Please design the rear half of a humanoid robot's pelvis. It meets the front half on the plane y = 0 (y runs back, z up, x sideways). Together they hold three drives, each 86 mm across and 62 long, whose axes lie in that plane.

- Waist drive: upright at x = 0, mounting face at z = 134.
- Hip drives: axes falling 15 degrees outward, mounting faces centred on x = ±67, z = 16.
- Each drive has a 64 mm spigot, and M5 threads and 5 mm dowels on a 76 mm circle. The link that it turns begins 8 mm beyond the mounting face.
- M4 screws join the halves at (±52, 100) and (±21, -32) in x and z; the front half is threaded.
- An inertial unit (M3, x = ±16, z = 90) and a fuse board (M3, x = ±19, z = 50) face forward at y = 56 and 55.

Each hip drive peaks at 145 N m, and the trunk bends the waist with 190. 400 a year.

Three drives and their cables must be laid in from the open side, so this half is a shell. I cast it in A356 by the lost-wax process: the form is hollow and faceted, and 400 a year is too few for a die. The wall is 3.5 mm and swells into half-barrels round the hip drives.

Each mounting wall is 7 mm thick. That stops 1 mm short of the turning link and leaves 2.7 mm under the sunk screw heads. This half takes two screws and one dowel of each drive. With its partner in the front half, that dowel carries 145/0.076 = 1.9 kN at peak.

A seat split across two castings is round only if it is cut as one. The halves are therefore bolted together on two dowel sleeves before the drives' seats are bored, and they stay a pair. The joining screws enter from behind. Bosses on the rear wall carry the unit and the board.

The model, in build123d:

```python
"""Pelvis back."""

import math
from functools import cache
from typing import NamedTuple
from build123d import *

HIP = Vector(126, -3, 0)  # roll centre, from the middle of the pelvis
HIP_CANT = 15  # the pitch axis falls outward
HIP_NECK = 53  # pitch output to roll centre
WAIST = Vector(0, 0, 142)
CAST_WALL = 3
STOCK = 0.8  # on cast pads that are faced
FAR = 450  # reaches through any piece
PITCH = {2.5: 0.45, 3: 0.5, 4: 0.7, 5: 0.8, 6: 1, 8: 1.25}  # ISO 261 coarse
CLEAR = {2.5: 2.9, 3: 3.4, 4: 4.5, 5: 5.5}  # ISO 273 medium
SINK = {2.5: 5.2, 3: 6.5, 4: 7.6, 5: 9.2}  # counterbores
DRILL_POINT = 140


class Drive(NamedTuple):
    """Diameters of one size of drive. Its output face is z = 0 and it reaches back to -length."""
    name: str
    d: float
    length: float
    screw: float  # output and mounting screws
    flange: float
    pilot: float
    output_circle: float
    spigot: float
    mount_circle: float
    roller: tuple  # crossed roller bearing: bore, outside, width
    shoulder: float  # of flange and carrier, on the bearing's inner ring
    carrier_circle: float  # screws clamp that ring between flange and carrier, and three pins pass the torque
    carrier_screws: int
    gear: float
    gear_screw: tuple  # eight draw the ring gear's flange onto the bearing's split outer ring: diameter, length
    gear_dowel: tuple  # four pass the ring gear's torque to the housing: diameter, length
    sun: float
    stator: float
    air_gap: float
    rotor_bore: float
    ball: tuple  # rotor bearings: bore, outside, width
    tube: float
    dowel: tuple  # two pass the torque from the housing to its link: diameter, length
    rated: float  # N m
    peak: float
    rpm: float


LARGE = Drive("Large", 86, 62, 5, 60, 24, 50, 64, 76, (40, 65, 10), 47, 30, 6, 69, (3, 12), (4, 10), 16, 80, 61, 54, (17, 26, 5), 11, (5, 12), 30, 145, 256)
NOSE = 8
REAM_PRESS = -0.02
REAM_CLOSE = 0.03
BACK_FACE_W = 3  # of the disc cutter that faces a housing's seat from behind
JOINT_GAP = 1  # between links that turn on each other
MOUNT_FLOOR = 2.7
DRIVE_PLAY = 0.4  # round a housing in its link
X, Y, Z = Vector(1, 0, 0), Vector(0, 1, 0), Vector(0, 0, 1)
HIP_AXIS = X.rotate(Axis.Y, HIP_CANT)
HIP_PITCH_CASE = Plane(X * HIP.X - HIP_AXIS * HIP_NECK, Y, HIP_AXIS)
WAIST_CASE = Plane(WAIST, Y, Z)
FRONT = Plane.XZ
PELVIS_FACETS = ((42, 0, 141), (65, 0, 118), (64, 0, 60), (45, 0, -28), (24, 0, -47),
                 (28, -36, 141), (38, -62, 124), (54, -44, 108), (31, -78, 88), (52, -50, 44), (29, -80, 46), (23, -71, -6), (38, -48, -18), (18, -42, -44),
                 (28, 36, 141), (50, 48, 112), (30, 68, 100), (50, 50, 44), (28, 68, 20), (38, 46, -18), (18, 36, -44))
PELVIS_RECESSES = ((((35, 126), (24, 92)), 61, 6), (((13, 52), (22, 34), (17, -2)), 73, -9))  # half outline, floor, lean of the floor
PELVIS_BOSS_R, PELVIS_SCREWS = 47.5, ((-52, 100), (52, 100), (-21, -32), (21, -32))
PELVIS_NOTCH, PELVIS_NOTCH_Y = (30, 9), 22  # each upper screw is reached through one
IMU_SCREWS = ((-16, 0), (16, 0))
PELVIS_BOARD_SCREWS = ((-19, 0), (19, 0))
PELVIS_UNITS = {"Inertial unit": (Plane((0, 56, 90), X, -Y), IMU_SCREWS), "Pelvis board": (Plane((0, 55, 50), X, -Y), PELVIS_BOARD_SCREWS)}


class Cut(NamedTuple):
    """A machined feature: drill, tap, ream, sink (flat bottom), mill (round pocket or spot face), bore (H7), slot (along run),
    cone (countersink), back (a face cut from behind, through a bore) or step (all round a boss, with a face mill if it is as wide as run)."""
    kind: str
    at: Vector
    way: Vector
    d: float
    depth: float
    run: Vector = Vector()


def cuts(kind, plane, start, end, d, spots=((0, 0),), run=(0, 0)):
    """One feature at each spot of the plane, from level start to level end."""
    way = plane.z_dir * math.copysign(1, end - start)
    return [Cut(kind, plane.from_local_coords((u, v, start)), way, d, abs(end - start), plane.x_dir * run[0] + plane.y_dir * run[1]) for u, v in spots]


def pilot_hole(cut):
    """Diameter and full depth of the drilling that a feature needs."""
    if cut.kind == "tap":
        return cut.d - PITCH[cut.d], cut.depth + 2 * PITCH[cut.d]
    return (round(cut.d - 0.2, 1), cut.depth + 0.8) if cut.kind == "ream" else (cut.d, cut.depth)


def cutters(cut):
    """The solids that a feature takes away."""
    if cut.kind == "slot":
        with BuildPart() as slot:
            with BuildSketch(Plane(cut.at + cut.run / 2, cut.run, cut.way)):
                SlotCenterToCenter(cut.run.length, cut.d)
            extrude(amount=cut.depth)
        return [slot.part]
    plane, solids = Plane(cut.at, z_dir=cut.way), []
    if cut.kind == "cone":
        return [Solid.make_cone(cut.d / 2, 0, cut.depth, plane)]
    if cut.kind == "step":
        return [plane * ring(cut.d, cut.d + 2 * (cut.run.length or cut.d / 2), 0, cut.depth)]
    if cut.kind != "drill":
        solids.append(Solid.make_cylinder(cut.d / 2, cut.depth, plane))
    if cut.kind in ("drill", "tap", "ream"):
        d, depth = pilot_hole(cut)
        solids.append(plane * turned(((0, 0), (d / 2, 0), (d / 2, depth), (0, depth + d / 2 / math.tan(math.radians(DRILL_POINT / 2))))))
    return solids


def flip(v, hand=-1):
    """A point or direction on the left (hand 1) or on the right (hand -1)."""
    v = Vector(v)
    return Vector(hand * v.X, v.Y, v.Z)


def handed(plane, hand):
    return Plane(flip(plane.origin, hand), flip(plane.x_dir, hand), flip(plane.z_dir, hand))


def whole(half):
    """A half outline and its mirror image."""
    return (*half, *((-u, v) for u, v in reversed(half)))


def polar(d, angles):
    return [(d / 2 * math.cos(math.radians(a)), d / 2 * math.sin(math.radians(a))) for a in angles]


@cache
def turned(outline):
    """An outline of (radius, z) revolved about z."""
    with BuildPart() as piece:
        with BuildSketch(Plane.XZ):
            Polygon(*outline, align=None)
        revolve(axis=Axis.Z)
    return piece.part


def ring(bore, outside, z0, z1):
    return turned(((bore / 2, z0), (outside / 2, z0), (outside / 2, z1), (bore / 2, z1)))


def rounds(plane, start, end, d, spots=((0, 0),), draft=0):
    """Round bosses or pins on the plane; with draft they widen from start to end."""
    way, length = plane.z_dir * math.copysign(1, end - start), abs(end - start)
    planes = [Plane(plane.from_local_coords((u, v, start)), plane.x_dir + plane.y_dir * 0.3, way) for u, v in spots]
    wide = d / 2 + length * math.tan(math.radians(draft))
    return [Solid.make_cone(d / 2, wide, length, p) if draft else Solid.make_cylinder(d / 2, length, p) for p in planes]


def grown(corners, by):
    """A polygon with its sides moved outward, anticlockwise."""
    points = [Vector(*c) for c in corners]
    if sum(a.cross(b).Z for a, b in zip(points, points[1:] + points[:1])) < 0:
        points.reverse()
    normals = [(b - a).normalized().cross(Z) for a, b in zip(points, points[1:] + points[:1])]
    return [p + (m + n) * (by / (1 + m.dot(n))) for p, m, n in zip(points, normals[-1:] + normals, normals)]


def profile(corners, radius=0, grow=0):
    with BuildSketch() as sketch:
        Polygon(*grown(corners, grow), align=None)
        if radius:
            fillet(sketch.vertices(), radius)
    return sketch.face()


def prism(plane, start, end, corners, radius=0, grow=0, flare=0):
    """A polygon with round corners, extruded between two levels of the plane; flare widens it toward the end."""
    first = plane.offset(start) * profile(corners, radius, grow)
    if flare:
        return Solid.make_loft([first.outer_wire(), (plane.offset(end) * profile(corners, radius, grow + flare)).outer_wire()], ruled=True)
    return Solid.extrude(first, plane.z_dir * (end - start))


def oblong(width, height, at=(0, 0)):
    return tuple((at[0] + u * width / 2, at[1] + v * height / 2) for u, v in ((-1, -1), (1, -1), (1, 1), (-1, 1)))


def slab(plane, start, end):
    return prism(plane, start, end, oblong(2 * FAR, 2 * FAR))


@cache
def faceted(facets, blend, inset=0, parting=(1, 0)):
    """A body of flat facets through corner points, mirrored in x, with blended edges. It is widest at the parting: (axis number, level)."""
    points = [list(p) for p in sorted({(s * x, y, z) for x, y, z in facets for s in (1, -1)})]
    axis, level = parting
    if min(p[axis] for p in points) == level:
        points += [[2 * level - v if i == axis else v for i, v in enumerate(p)] for p in points if p[axis] > level]
    for i in range(3):
        low, high = min(p[i] for p in points), max(p[i] for p in points)
        mid = level if i == axis else (low + high) / 2
        for p in points:
            p[i] -= blend * (p[i] - mid) / (high - mid if p[i] > mid else mid - low)
    with BuildPart() as core:
        ConvexPolyhedron(points, align=Align.NONE)
    return core.solid().offset_3d([], blend - inset, kind=Kind.ARC)


def mount_spots(size):
    return polar(size.mount_circle, range(45, 360, 90))


def dowel_spots(size):
    """A housing has four dowel holes, and each link takes two of them."""
    return polar(size.mount_circle, range(0, 360, 90))


def on_side(spots, seat, toward, beyond=-1):
    return [(u, v) for u, v in spots if (seat.x_dir * u + seat.y_dir * v).dot(toward) > beyond]


def case_cuts(size, seat, toward=None, dowel_play=REAM_CLOSE):
    """What a drive's housing needs in the wall that holds it: the spigot's bore, a faced seat, counterbored screw holes and dowel holes. toward: the side that half a wall lies on."""
    floor = MOUNT_FLOOR - NOSE
    spots, dowels = (on_side(mount_spots(size), seat, toward), on_side(dowel_spots(size), seat, toward, 1)) if toward else (mount_spots(size), dowel_spots(size)[::2])
    return (cuts("bore", seat, -JOINT_GAP, -NOSE - STOCK - 0.5, size.spigot) + cuts("back", seat, -NOSE, -NOSE - BACK_FACE_W, size.d + 2 * DRIVE_PLAY)
            + cuts("sink", seat, -JOINT_GAP, floor, SINK[size.screw], spots) + cuts("drill", seat, floor, -NOSE - 0.2, CLEAR[size.screw], spots)
            + cuts("ream", seat, -JOINT_GAP, -NOSE - 0.5, size.dowel[0] + dowel_play, dowels))


def drive_room(size, seat, back=0):
    """The room of a drive behind its wall, and the hole in that wall, both as cast."""
    return rounds(seat, -NOSE - STOCK, -size.length - 1 - back, size.d + 2 * DRIVE_PLAY) + rounds(seat, 1, -NOSE - 2, size.spigot - 2)


SPLIT_GRIP = 8
SPLIT_THREAD = 13.5
SPLIT_BOSS = 11
SLEEVE_WALL, SLEEVE_L = 1, 6  # dowel sleeves round the first and the last of the joining screws locate the halves


def sleeve_spots(spots):
    return [spots[0], spots[-1]] if len(spots) > 1 else []


def split_cuts(plane, spots, tapped, reach, d=4):
    """The half on the plane's + side is tapped; the other is counterbored from reach."""
    sleeve_d = d + 2 * SLEEVE_WALL
    if tapped:
        return cuts("tap", plane, 0, SPLIT_THREAD, d, spots) + cuts("ream", plane, 0, SLEEVE_L / 2, sleeve_d + REAM_PRESS, sleeve_spots(spots))
    return (cuts("sink", plane, -reach, -SPLIT_GRIP, SINK[d], spots) + cuts("drill", plane, 0, -SPLIT_GRIP - 0.5, CLEAR[d], spots)
            + cuts("ream", plane, 0, -SLEEVE_L / 2 - 0.3, sleeve_d + REAM_CLOSE, sleeve_spots(spots)))


def recess(half, floor, lean, grow=0):
    """A drafted pocket in a front face; its floor leans back at the top."""
    mid = (half[0][1] + half[-1][1]) / 2
    plane = Plane((0, -floor, mid), X, (-Y).rotate(Axis.X, -lean))
    return prism(plane, -grow, 20, whole([(x, z - mid) for x, z in half]), 3 + grow, grow, flare=8)


def pelvis_form(inset):
    with BuildPart() as form:
        add(faceted(PELVIS_FACETS, 10, inset))
        for _, seat in PELVIS_SEATS:
            add(rounds(seat, -NOSE - STOCK if inset else -JOINT_GAP, -52, 2 * (PELVIS_BOSS_R - inset)))
        add([recess(*sizes, inset) for sizes in PELVIS_RECESSES], mode=Mode.SUBTRACT)
        for x, z in PELVIS_SCREWS[:2]:
            notch = oblong(*PELVIS_NOTCH, (x + math.copysign(PELVIS_NOTCH[0] - PELVIS_NOTCH[1], x) / 2, z))
            add(prism(FRONT, inset - PELVIS_NOTCH_Y, -FAR, notch, 4 + inset, inset), mode=Mode.SUBTRACT)
    return form.part


@cache
def pelvis_shell():
    with BuildPart() as room:
        add(pelvis_form(CAST_WALL + 0.5))
        add(slab(WAIST_CASE, -NOSE - STOCK, 20), mode=Mode.SUBTRACT)
        add(rounds(FRONT, -FAR, FAR, SPLIT_BOSS, PELVIS_SCREWS), mode=Mode.SUBTRACT)
        add([boss for plane, spots in PELVIS_UNITS.values() for boss in rounds(plane, 0, -FAR, 8, spots)], mode=Mode.SUBTRACT)
    with BuildPart() as shell:
        add(pelvis_form(0))
        add(room.part, mode=Mode.SUBTRACT)
        for size, seat in PELVIS_SEATS:
            add(drive_room(size, seat)[1], mode=Mode.SUBTRACT)
    return shell.part


PELVIS_SEATS = ((LARGE, HIP_PITCH_CASE), (LARGE, handed(HIP_PITCH_CASE, -1)), (LARGE, WAIST_CASE))


def pelvis_casting(side):
    """side 1 is the front half."""
    with BuildPart() as half:
        add(pelvis_shell())
        add(slab(FRONT, 0, side * FAR), mode=Mode.INTERSECT)
    return half.part


def pelvis_cuts(side):
    return split_cuts(FRONT, PELVIS_SCREWS, side > 0, 62) + [cut for plane, spots in PELVIS_UNITS.values() for cut in cuts("tap", plane, 0, -7.5, 3, spots)] * (side < 0)


def pelvis_seat_cuts(side):
    return [cut for size, seat in PELVIS_SEATS for cut in case_cuts(size, seat, -Y * side)]


blank = pelvis_casting(-1)
features = pelvis_cuts(-1) + pelvis_seat_cuts(-1)

with BuildPart() as piece:
    add(blank)
    add([solid for cut in features for solid in cutters(cut)], mode=Mode.SUBTRACT)

result = piece.part
```
